In a small robot arm, the forearm is moved from the shoulder: a 40 mm crank there pushes and pulls a rod, which turns an equal lever at the elbow. Design that rod. Its two pins are 135 mm apart, the same as the arm's pivots, so that crank and lever stay parallel. Each pin is 5 mm thick and runs in a flanged ball bearing, 5 x 13 x 4 mm with a 1 mm flange. The motor gives the crank up to 4 N m, and crank and rod come as near as 21° to one line, which loads the rod with 280 N either way. With the arm fully folded, two 8 mm posts lie beside the rod, 18 and 46 mm from the crank's pin, their surfaces 4.8 mm from its centre line. Nothing else stops the fold: half a degree further, the rod lands on both posts, pressed by the crank's 4 N m. One per arm, 100 a year.

The rod is flat and straight, so it is laser cut from 3 mm 6061-T6 plate, and both bearing seats are then finished in one jig. That holds their distance, on which the parallel motion depends. The 3 mm thickness takes the bearing's body exactly, with its flange on the face.

The posts limit the shank to 9 mm wide, which leaves 0.3 mm when the arm is fully folded. Half a degree further the rod lands on them and is itself the stop. The crank's pin is then 37.5 mm along the arm from the shoulder, so 4 N m presses the rod down with 4,000 / 37.5 = 107 N. If the farther post took all of it, the rod would bend under 107 x 46 x 89 / 135 = 3,245 N mm, which is 80 MPa in a section of 3 x 9² / 6 = 40.5 mm³, against the alloy's yield of about 276 MPa. Each N m that the forearm's weight adds brings another 20 MPa. Pushing is the harder case for a thin strip. It would buckle at π² x 69,000 x 20.25 / 135² = 757 N, 2.7 times the load.

The eyes are 18 mm across round a 12.99 mm seat, a light press for the bearing. That leaves 15 mm² of metal beside it, the weakest section in pull: 280 / 15 = 19 MPa, far below the alloy's yield. Fillets of 6 mm lead from the eyes into the shank. The finish is black anodising.

CAD program (build123d, mm):

```python
"""Drive rod."""

from build123d import *

PRESS = 0.01
UPPER_ARM = 135
CHEEK = 3
DRIVE_ROD_EYE_R = 9
LINK_SEAT = 13 - PRESS
UPPER_ROD_WIDE = 9
CUT = Mode.SUBTRACT


def rounds(d, start, end, at=((0, 0),), mode=Mode.ADD, on=Plane.XY):
    with Locations(*[on.location * Pos(*p, (start + end) / 2) for p in at]):
        Cylinder(d / 2, abs(end - start), mode=mode)


def holes(d, start, end, at=((0, 0),), on=Plane.XY):
    rounds(d, start, end, at, CUT, on)


def prism(sketch, start, end, mode=Mode.ADD, on=Plane.XY, taper=0):
    extrude(on.offset(start) * sketch, end - start, dir=on.z_dir, taper=taper, mode=mode)


def outline(points, r=0):
    """A polygon with corners of radius r; a point's third number is its own radius."""
    turn = sum(a[0] * b[1] - a[1] * b[0] for a, b in zip(points, [*points[1:], points[0]]))
    with BuildSketch() as s:
        Polygon(*[p[:2] for p in (points if turn > 0 else points[::-1])], align=None)
        for p in points:
            if radius := p[2] if len(p) > 2 else r:
                fillet(s.vertices().sort_by_distance((*p[:2], 0))[0], radius)
    return s.sketch


def pane(x0, x1, y0, y1, r=0):
    return outline([(x0, y0), (x1, y0), (x1, y1), (x0, y1)], r)


def disc(at, r):
    with BuildSketch() as s:
        with Locations(at):
            Circle(r)
    return s.sketch


long = UPPER_ARM
wide = UPPER_ROD_WIDE
eye_r = DRIVE_ROD_EYE_R
seat = LINK_SEAT

with BuildPart() as p:
    with BuildSketch() as s:
        add([pane(0, long, -wide / 2, wide / 2), disc((0, 0), eye_r), disc((long, 0), eye_r)])
        fillet([v for v in s.vertices() if abs(v.Y) > 1], 6)
    prism(s.sketch, 0, CHEEK)
    holes(seat, 0, CHEEK, [(0, 0), (long, 0)])

result = p.part
```
